A long aluminium minute hand is heavier on its pointer side, and its small movement would have to lift that excess every hour. A counterweight is to cancel it.

- Excess to cancel: about 2.6 N mm, to within 0.5 N mm.
- Place: the back of the hand's tail, which ends in a flat disc 23 mm across, centred 101 mm from the shaft. A pressed rib in the tail stops short of this disc.
- The weight must not be visible from the front.
- The hour hand passes 3.7 mm behind the tail's back; at least 1.5 mm must stay free.
- It is glued on, in a dry room.
- One per clock, 2,000 a year. The clock's dial is cut from 0.8 mm steel sheet, which leaves plenty of offcut.

At 101 mm from the shaft, 2.6 N mm calls for about 2.6 g. A plain steel disc 22 mm across and 0.8 mm thick weighs 2.4 g and gives 2.4 N mm, which leaves about 0.2 N mm, inside the limit.

The diameter keeps it 0.5 mm inside the tail's edge all round, so it stays out of sight even if it is glued slightly off centre. It also gives a broad flat face for the glue.

Steel keeps it thin: the hour hand passes with 2.9 mm to spare. An aluminium disc of the same diameter and mass would be 2.3 mm thick and leave only 1.4 mm, too little.

The 0.8 mm thickness lets it be laser cut from the dial's offcut. It is tumbled to clear the edges and zinc plated against rust.

CAD program (CadQuery, mm):

```python
"""Balance weight."""

import cadquery as cq

DIAL_T = 0.8
WEIGHT_D, WEIGHT_T = 22, DIAL_T  # balances the minute hand

result = cq.Workplane("XY").circle(WEIGHT_D / 2).extrude(WEIGHT_T)
```
